One short shaft carries a belt pulley at its left end and a small gear at its right, and drives a pool cleaner's brush.

Take the belt's plane as zero, plus to the right. The pulley's hub, pressed on, fills −4.5 to 3.7. A plain plastic bushing with a 6.2 mm bore follows from 4.0 to 74.4. The gear's hub lies from 74.7 to 82.4, and the shaft leaves through a wall from 82.7 to 84.7 with a 6.5 mm hole. Pulley and gear are driven by flats 2.3 to 2.35 mm from the axis. Clips to DIN 6799 for a 4 mm groove must keep everything together; the shaft goes in from the left, before the pulley.

It runs at 700 rpm under water and sees 0.3 N m when the brush jams. Yearly need: 20,000.

The load is small: 0.3 N m in a 6 mm round shaft is 7 MPa of shear. So bore size and corrosion decide, not strength. It is plain stainless 316 bar, 6 mm thick and 93.9 mm long, faced and chamfered at both ends, and it turns in the bushing with 0.2 mm of play.

A flat is milled at each end, 2.3 mm from the axis. The left one ends at 3.7, level with the pulley's hub, so the bushing sees only round shaft. The right one starts with the gear's hub at 74.7 and runs out to the end. Both face the same way, for one clamping.

Two grooves, 4 mm in diameter and 0.8 wide, take the clips. One ends where the pulley's hub begins, at −4.5; the other starts at 85.0, 0.3 mm beyond the outer wall. Both lie outside pulley and gear, so no torque crosses the thin sections.

The part in FreeCAD (millimetres):

```python
"""Transfer shaft, drawn along Z from its left end: z = 0 lies 6.7 to the left of the belt's plane, and +Z runs to the right."""

import FreeCAD as App
import Part
from FreeCAD import Vector

SMALL_CLIP_D = 4
CLIP_GROOVE = 0.8
SPINDLE_D = 6
SPINDLE_FLAT = 2.3
BELT_X = 38
HUB_IN = 3.7
HUB_OUT = 4.5
END_PLAY = 0.3
CLIP_END = 2.2
SHROUD_X = (112.4, 120.7)
SHROUD_T = 2

OUTER_FLAT = HUB_IN + HUB_OUT + CLIP_END
SHROUD_END = SHROUD_X[1] + SHROUD_T
SPINDLES = {"transfer": (BELT_X - HUB_OUT - CLIP_END, SHROUD_END + END_PLAY + CLIP_END,
                         (OUTER_FLAT, SHROUD_END + END_PLAY + CLIP_END - SHROUD_X[0] - END_PLAY), (CLIP_END, CLIP_END))}


def make_spindle(start, end, flats, grooves):
    length = end - start
    spindle = Part.makeCylinder(SPINDLE_D / 2, length)
    spindle = spindle.makeChamfer(0.5, [e for e in spindle.Edges if isinstance(e.Curve, Part.Circle)])
    for z0, z1 in ((0, flats[0]), (length - flats[1], length)):
        spindle = spindle.cut(Part.makeBox(10, 5 - SPINDLE_FLAT, z1 - z0, Vector(-5, SPINDLE_FLAT, z0)))
    for z in (grooves[0] - CLIP_GROOVE, length - grooves[1]):
        ring = Part.makeCylinder(SPINDLE_D, CLIP_GROOVE, Vector(0, 0, z))
        ring = ring.cut(Part.makeCylinder(SMALL_CLIP_D / 2, CLIP_GROOVE, Vector(0, 0, z)))
        spindle = spindle.cut(ring)
    return spindle


result = make_spindle(*SPINDLES["transfer"])
Part.show(result)
```
